This is the plain sheet of a small three-phase motor's stator. Thirty-five of them fill half of a 35 mm stack, so we need 1,050,000 a year.

All positions are from the motor axis. The rotor is 18 mm across, has four poles and turns at up to 4,300 rpm. Six coils sit on six teeth at 30, 90, 150° and so on. Beside each tooth a coil needs 2.7 mm of width between radii 10.35 and 13.75 mm, measured along the tooth, plus 0.25 mm of insulating film against the steel. Outside the coils, an insulator lip needs another 0.85 mm. Three insulated bolts, 2.3 mm across, pass between coils at radius 14.1 mm, at 0, 120 and 240°.

The end covers are 36 mm across and have open notches, 6.5 mm wide, at -55, 55 and 180°, which locate the stack. The covers reach only 0.9 mm over each end of it, round two smaller end sheets, 1 mm thick together, whose ribs, 6.2 mm wide and out to radius 18.3 mm, enter the notches. Peak torque is 0.22 N m. The sheets are bonded and clamped.

Four poles at 4,300 rpm make about 143 Hz, which ordinary 0.5 mm M400-50A sheet handles. At a million a year it is stamped.

The bore is 18.8 mm, for a 0.4 mm air gap. Teeth are 4.5 mm wide. Each tooth's flux splits two ways in the yoke, so the yoke wants about 2.25 mm. It has roughly 2.2 mm at the slot corners and 3 mm behind the teeth. The slots are straight-sided, with walls parallel to the teeth, so the coils and film lie flat. Their backs reach 15.6 mm, which leaves room for the film outside the bolts. The slot mouths are 2.2 mm wide, for the winding needle.

Three ribs, 6.2 mm wide and 0.3 mm high, continue those of the end sheets, which enter the covers' notches; this sheet's own stay at least 0.1 mm clear of the covers. Their uneven angles fix how far the stack is turned in the covers. A groove 0.4 mm deep marks 0° on the outside. It thins the yoke to 2.0 mm there, which I accept over so short a width.

CAD program (CadQuery, mm):

```python
"""Stator lamination."""

import math
import cadquery as cq

MOTOR_D = 36
LAMINATION_T = 0.5
RIB_ANGLES, RIB_W, RIB_H = (-55, 55, 180), 6.2, 0.3  # uneven, so that the end covers fit one way
GROOVE_R, GROOVE_DEPTH = 0.7, 0.4
DENT_ANGLE = 6
DENT_R = 0.5
TEETH, FIRST_TOOTH, TOOTH_W = 6, 30, 4.5
BORE_D, SHOE_R, YOKE_R, SLOT_BACK_R, SLOT_MOUTH, SLOT_FILLET = 18.8, 10.1, 14.85, 15.6, 2.2, 0.25


def polar(r, angle):
    return r * math.cos(math.radians(angle)), r * math.sin(math.radians(angle))


def prism(flat_r, rotation=0):
    return (
        cq.Workplane("XY")
        .polygon(TEETH, 2 * flat_r / math.cos(math.pi / TEETH))
        .extrude(LAMINATION_T)
        .rotate((0, 0, 0), (0, 0, 1), rotation)
    )


def winding_slots():
    teeth = (
        cq.Workplane("XY")
        .polarArray(YOKE_R, FIRST_TOOTH, 360, TEETH)
        .rect(YOKE_R, TOOTH_W)
        .extrude(LAMINATION_T)
    )
    mouths = (
        cq.Workplane("XY")
        .polarArray(SHOE_R, 0, 360, TEETH)
        .rect(SHOE_R / 2, SLOT_MOUTH)
        .extrude(LAMINATION_T)
    )
    return (
        prism(YOKE_R)
        .intersect(prism(SLOT_BACK_R, FIRST_TOOTH))
        .cut(prism(SHOE_R))
        .cut(teeth)
        .union(mouths)
        .edges("|Z")
        .filter(lambda e: math.hypot(e.Center().x, e.Center().y) > YOKE_R)
        .fillet(SLOT_FILLET)
    )


diameter = MOTOR_D
grooved = True
dented = False

sheet = cq.Workplane("XY").circle(diameter / 2).extrude(LAMINATION_T)
rib = (
    cq.Workplane("XY")
    .box(MOTOR_D, RIB_W, LAMINATION_T, centered=(False, True, False))
    .intersect(cq.Workplane("XY").circle(MOTOR_D / 2 + RIB_H).extrude(LAMINATION_T))
)
for a in RIB_ANGLES:
    sheet = sheet.union(rib.rotate((0, 0, 0), (0, 0, 1), a))

sheet = sheet.cut(cq.Workplane("XY").circle(BORE_D / 2).extrude(LAMINATION_T))
sheet = sheet.cut(winding_slots())
if grooved:
    sheet = sheet.cut(
        cq.Workplane("XY")
        .center(MOTOR_D / 2 + GROOVE_R - GROOVE_DEPTH, 0)
        .circle(GROOVE_R)
        .extrude(LAMINATION_T)
    )
if dented:
    sheet = sheet.cut(
        cq.Workplane("XY")
        .center(*polar(MOTOR_D / 2 + DENT_R - GROOVE_DEPTH, DENT_ANGLE))
        .circle(DENT_R)
        .extrude(LAMINATION_T)
    )

result = sheet
```
